Job: seal the bottom door of a dirt bin in a self-emptying vacuum base. The door hangs on a hinge along its left side, drops open over the waste bin once a month, and closes with a catch on the right.

Origin: middle of the door's left edge.
- Door: flat on top, 147.5 x 117.5 mm, corners of 7.8 mm on the left and 24.3 mm on the right.
- When it is shut, the bin's lower edges lie 2.2 mm above it, all in one plane: the outer wall (2.5 mm thick), a partition (1.6 mm) across the bin at x 57.8, and a pipe of 37 mm outside and 33 mm inside diameter at (28.8, 32).
- The pipe brings in dirty air through a 33 mm hole in the door.
- Coarse dirt, fine dust and incoming air must stay apart under suction.
- A thumb must be able to close the door.
- Yearly need: 200,000.

Three edges have to seal at once: wall, partition and pipe. One foam sheet over the whole door does it, with a single 33 mm hole for the pipe. Separate strips would need careful placing and would leave corners to leak.

The sheet is 3 mm thick for 2.2 mm of room, so the edges sink in by 0.8 mm, or 27 per cent. They touch it over about 1,500 mm². A soft foam of some 0.01 MPa at that squeeze pushes back with about 15 N. The thumb presses at the edge far from the hinge, so it needs about half of that, plus what the catch takes. Solid rubber would need far more.

The outline stays 0.1 mm inside the door's edge, so nothing is pinched as the door swings. An adhesive back holds the sheet when the door hangs open and dirt slides over it.

The price is that the foam is also the floor of both dust chambers. Some dust will cling to it, and the owner may have to brush it off.

The model, in CadQuery:

```python
"""Door gasket, lying on the door's top at z = 0. Here x counts from the middle of the base's tower, so the middle of the door's left edge is at (20.2, 0)."""

import math
import cadquery as cq

DRAFT = 0.5
GASKET_T = 3
TOWER_HALF = (171.5, 62.5)
TOWER_CORNER = 28
BAND_HIGH = 151
RISER = (49, 32)
RISER_R = 19.5
CUP_LEFT = 20
CUP_INSET = 3.5
CUP_LOW = 156


def lean(height, draft=DRAFT):
    """How far a drafted wall moves over this height."""
    return height * math.tan(math.radians(draft))


def cup_plan(z, inset=0):
    """The dirt bin's outline at this height; its walls lean in as they rise."""
    inset += lean(z - BAND_HIGH)
    x, y, corner = TOWER_HALF[0] - CUP_INSET - inset, TOWER_HALF[1] - CUP_INSET - inset, TOWER_CORNER - CUP_INSET - inset
    left = CUP_LEFT + inset
    return (
        cq.Sketch()
        .push([((left + x) / 2, 0)])
        .rect(x - left, 2 * y)
        .reset()
        .vertices("<X")
        .fillet(8 - inset)
        .reset()
        .vertices(">X")
        .fillet(corner)
        .reset()
    )


gasket = (
    cq.Workplane("XY")
    .placeSketch(cup_plan(CUP_LOW, 0.3))
    .extrude(GASKET_T)
    .cut(cq.Workplane("XY").moveTo(*RISER).circle(RISER_R - 3).extrude(GASKET_T))
)

result = gasket
```
